A cat teaser hangs by a cord loop from a toy's wand. This part gathers its soft pieces at the top and hides their ends.

- Above: both strands of a 0.9 mm cord loop come in on the centre line. They end in one knot, 3 mm across, which must carry the pull.
- A 0.7 mm cord that holds a bell is hitched round the loop above the knot, and makes a ring 3.3 mm across.
- Below: a plush tail with a 2.6 mm stem, three ribbons 2.2 × 0.25 mm and the bell's cord leave side by side. They're held by hot-melt glue, with at least 8 mm of each stem and ribbon in it.
- The whole teaser may weigh 3 g.
- A person may lift the toy by it: 2.2 N.
- Cats bite it, so no sharp edges.
- 100,000 a year.

The knot should carry the load and the glue only the light pieces, which suggests a thimble hung from its closed end. ABS bonds well enough with hot melt and moulds in a plain two-part tool, parted 0.3 mm above the rim, where the rim's radius ends.

- The hole in the roof is 2 mm across. Two 0.9 mm strands pass it, and the 3 mm knot can't.
- The head is 15.5 mm long and about 7.3 mm across at its rim. Its bore, about 5.2 mm at the mouth, takes the stem, the ribbons and the bell's cord side by side.
- The bore is 12.9 mm deep: room for the hitch and the knot, and below them some 10 mm of glue.
- The walls are about 1 mm thick. The roof is 2.6 mm, so the top edge can be rounded by 2.1 mm and still keep 1 mm over the bore's corner.
- Slight draft inside and out lets it leave the mould.
- Left square, the rim's outer edge, which a cat can bite, and the hole's upper edge, over which the cord bends, would miss the need for no sharp edges, so each has a radius of 0.3 mm. The bore's mouth stays square inside, as the glue fills it to the rim. A top edge rounded by 2.4 mm would leave only 0.1 mm of flat round the hole; 2.1 mm leaves 0.4 mm, enough for the hole's radius. A pin in the mould's upper half forms the hole and its radius together, so no seam lies where the cord bends.

CAD program (CadQuery, mm):

```python
"""Teaser head. z points up, from the middle of the wand's eye, 15 above the head's top; the open rim is at the bottom."""

import math
import cadquery as cq

rib_draft = 0.6
head_d, head_top, head_low, head_bore = 7.2, -15, -30.5, 5.2
head_roof = head_top - 2.6
head_edge = 0.3  # rounds the rim, which a cat can bite, and the hole, over which the cord bends


def tan(degrees):
    return math.tan(math.radians(degrees))


def post(d, root, tip, lean=rib_draft):
    """A round post or core pin along z, d across at its tip, which widens toward its root."""
    high = tip - root
    return cq.Workplane(obj=cq.Solid.makeCone(d / 2 + high * tan(lean), d / 2, high, cq.Vector(0, 0, root)))


def head_room():
    return post(head_bore - 0.25, head_low, head_roof)


result = (
    post(head_d - 0.2, head_low, head_top, 0.5)
    .edges(">Z").fillet(2.1)  # leaves a flat for the hole's radius
    .edges("<Z").fillet(head_edge)
    .cut(head_room())
    .cut(cq.Workplane("XY").circle(1).extrude(20, both=True))
    .faces(">Z").edges(cq.selectors.RadiusNthSelector(0)).fillet(head_edge)
)
```
